Turning a knob must push a button 0.375 mm in a quarter turn to shut a small valve. This spindle does it. Heights in mm from the valve's port axis, valve open.

- Button: flat top at 19.5, free to slide, not meant to turn.
- Bonnet: stainless steel, bored 14 up to a shoulder at 22, then threaded up to 32. The spindle goes in from below, and the shoulder must stop it when open.
- Knob: a 6 mm slot from 38 to 42, then a 2 mm web with a 4.2 hole, held by a 0.5 washer and an M4 cap nut with 4.8 of thread.
- Torque: 0.6 N·m in use, 3 N·m if forced, which gives 2.1 kN.
- No grease near the gas; any setting must hold. 150 °C bakes.
- 200 a year.

A quarter turn for 0.375 mm means a 1.5 mm pitch, and M12 × 1.5 has it. Its lead angle is 2.5°, far below the friction angle, so it stays where it is set.

Aluminium bronze, CuAl10, runs in the stainless bonnet without galling.

At the bottom a 5 mm pivot pushes the button. Being small, it turns on the button with little friction, yet 2100 N gives only 2100 / 19.6 = 107 MPa. Above it a 13.5 mm collar meets the bonnet's shoulder at 22 as the open stop. A 3 mm relief follows, so the thread can be cut up to the collar.

Over the thread the shaft drops to 10 mm, with flats 5.9 mm apart for the knob's slot. It ends at 42 in a shoulder that the knob's web rests on. The M4 tip reaches 48.5, which puts 4 mm in the cap nut.

It is turned in two chuckings; the flats are milled.

The part in build123d (millimetres):

```python
"""Spindle. Screws through the bonnet onto the button; its collar is the open stop, and two flats take the knob"""

from build123d import *

EDGE = 0.5
PLAY = 0.1
SEAT_Z = 15
DIAPHRAGM_T = 0.15
LIFT = 0.35
BUTTON_H = 4
LEAD_D = 12
LEAD_TOP = 33.5
LEAD_RELIEF_D = 9.8
LEAD_RELIEF = 3
SPINDLE_D, PIVOT_D, PIVOT_H, STOP_D, STOP_H, TANG, SPINDLE_TIP_D = 10, 5, 0.5, 13.5, 2, 6, 4
KNOB_H = 16.5
KNOB_Z = 27.5
KNOB_HOLLOW = 10.5
KNOB_WEB = 2
TOOTHED_WASHER = (8, 4.3, 0.5)
UP, DOWN = (Align.CENTER, Align.CENTER, Align.MIN), (Align.CENTER, Align.CENTER, Align.MAX)
BONNET_Z = SEAT_Z + DIAPHRAGM_T
BUTTON_Z = BONNET_Z + LIFT
SPINDLE_Z = BUTTON_Z + BUTTON_H
STOP_Z = SPINDLE_Z + PIVOT_H + STOP_H
TANG_Z = (KNOB_Z + KNOB_HOLLOW - EDGE, KNOB_Z + KNOB_H - KNOB_WEB)
CAP_NUT_Z = KNOB_Z + KNOB_H + TOOTHED_WASHER[2]
SPINDLE_TOP = CAP_NUT_Z + SPINDLE_TIP_D


def rims(builder, diameter):
    """The circular edges of one diameter, lowest first."""
    return builder.edges().filter_by(GeomType.CIRCLE).filter_by(lambda e: abs(2 * e.radius - diameter) < 0.01).sort_by(Axis.Z)


def make_ring(outside, bore, height):
    """A plain ring standing on z = 0; here it cuts the relief."""
    with BuildPart() as ring:
        Cylinder(outside / 2, height, align=UP)
        Hole(bore / 2)
    return ring.part


with BuildPart() as spindle:
    with Locations((0, 0, STOP_Z)):
        Cylinder(PIVOT_D / 2, STOP_H + PIVOT_H, align=DOWN)
        Cylinder(STOP_D / 2, STOP_H, align=DOWN)
        Cylinder(LEAD_D / 2, LEAD_TOP - STOP_Z, align=UP)
        Cylinder(SPINDLE_D / 2, TANG_Z[1] - STOP_Z, align=UP)
        Cylinder(SPINDLE_TIP_D / 2, SPINDLE_TOP - STOP_Z, align=UP)
        add(make_ring(STOP_D, LEAD_RELIEF_D, LEAD_RELIEF), mode=Mode.SUBTRACT)
    with Locations((0, 0, TANG_Z[0])), GridLocations(TANG - PLAY + SPINDLE_D, 0, 2, 1):
        Box(SPINDLE_D, SPINDLE_D, KNOB_H, align=UP, mode=Mode.SUBTRACT)
    chamfer([rims(spindle, SPINDLE_TIP_D)[-1], rims(spindle, LEAD_D)[-1]], EDGE)

result = spindle.part
```
